This is the piston rod of the cylinder that swings a rock breaker's post; there are two per machine, 120 a year.

Measure from the trunnion axis, forward along the cylinder. With the cylinder shut, the floor of the piston's socket lies at −587 mm and the eye's pin at +518 mm. The eye's shank ends 115 mm short of that pin and is butt welded to the rod. A pilot on the shank, 24.8 mm across and 15 mm long, centres the joint. The rod enters the piston by 40 mm, to a bore of 70 mm; an M24 bolt holds the piston and reaches 40 mm into the rod.

The gland has a 70.1 mm bore and seals for a 70 mm rod. Their free lips measure 68.5 mm, and they are pushed on from the piston's end. The rod pushes 209 kN and pulls 124 kN. Trunnion and pin are never more than 1,320 mm apart. Stone dust settles on the rod outdoors.

From socket floor to shank the rod measures 587 + 518 − 115 = 990 mm. The seals settle the diameter: 69.9 mm, for a sliding fit in gland and piston.

Buckling is no concern. A bar of this section, 1,320 mm long between pins, has a slenderness of 76, too stocky for Euler's formula. By Johnson's, with 305 MPa for the yield of normalised C45, it holds about 920 kN against 209. What matters is the surface, because grit would score soft steel and then cut the seals. So I take C45 bar, sawn, drilled and tapped, then induction hardened, ground and hard chromed.

The piston's end has a 30° lead-in, 5 mm long. It brings the end down to 64.1 mm, well inside the free lips, so the seals ride up without being cut. The M24 thread is 50 mm deep for the bolt's 40. In the bolt, 124 kN over 353 mm² is 351 MPa, which asks for a high-strength grade.

The other end is square, with a 25 mm hole for the eye's pilot. The bevel for the weld is on the shank. The last 15 mm of the rod at this end stay unhardened and free of chrome, since both would spoil the weld, and are painted with the eye. The wiper never comes nearer than 22 mm to this end. C45 cracks if it is welded cold, so the joint is preheated to about 250 °C and cools slowly, before any seal is on the rod.

The model, in FreeCAD:

```python
"""Slew rod, along z. z = 0 is its piston end, on the floor of the piston's socket: 587 mm behind the trunnion axis with the cylinder shut. The eye's end is up."""

import math
import FreeCAD as App
import Part
from FreeCAD import Vector

EDGE_BREAK = 0.5  # the chamfer at the eye's end, turned at 45 degrees
PITCH = {6: 1, 8: 1.25, 10: 1.5, 12: 1.75, 16: 2, 20: 2.5, 24: 3}
CAP_L = 75
CAP_SPIGOT = 8
ROD_PLAY = 0.1
ROD_SEAT = 40
ROD_TAP = 50
ROD_LEAD_IN = (5, 30)  # long and its angle, at the piston's end: the seals slide on over it
ROD_PILOT = (25, 15)


class Ram:
    """A cylinder along x, from its base pin or trunnion."""

    def __init__(self, rod, shank, piston, rear, closed):
        self.rod = rod
        self.shank = shank  # from the pin to the rod
        self.piston = piston
        self.rear = rear  # outer face of the cap
        self.closed = closed  # between the pins, with the piston on the cap

    @property
    def barrel_from(self):
        return self.rear + CAP_L

    @property
    def rod_l(self):
        return self.closed - self.shank - (self.barrel_from + CAP_SPIGOT + self.piston - ROD_SEAT)


SLEW_RAM = Ram(70, 115, 80, rear=-710, closed=518)


def turned(profile):
    """Revolves a half section of (diameter, z) about z."""
    points = [Vector(d / 2, 0, z) for d, z in profile]
    face = Part.Face(Part.makePolygon(points + points[:1]))
    return face.revolve(Vector(0, 0, 0), Vector(0, 0, 1), 360)


def tap_drill(d):
    return {8: 6.8, 12: 10.2}.get(d, d - PITCH[d])


def tapped(at, way, d, depth):
    """A blind tapped hole: the thread, and three pitches of drilled hole or more."""
    thread = Part.makeCylinder(d / 2, depth, at, way)
    return thread.fuse(drilled(at, way, tap_drill(d), depth + 3 * PITCH[d]))


def drilled(at, way, d, depth):
    """A blind hole, with the drill's point."""
    hole = turned([(0, 0), (d, 0), (d, depth), (0, depth + d / 2 / math.tan(math.radians(59)))])
    hole.Placement = App.Placement(at, App.Rotation(Vector(0, 0, 1), way))
    return hole


ram = SLEW_RAM

d, (long, angle) = ram.rod - ROD_PLAY, ROD_LEAD_IN
part = turned([(0, 0), (d - 2 * long * math.tan(math.radians(angle)), 0), (d, long), (d, ram.rod_l - EDGE_BREAK), (d - 2 * EDGE_BREAK, ram.rod_l), (0, ram.rod_l)])
part = part.cut(tapped(Vector(0, 0, 0), Vector(0, 0, 1), 24, ROD_TAP))
part = part.cut(drilled(Vector(0, 0, ram.rod_l), Vector(0, 0, -1), *ROD_PILOT))

result = part.removeSplitter()
Part.show(result)
```
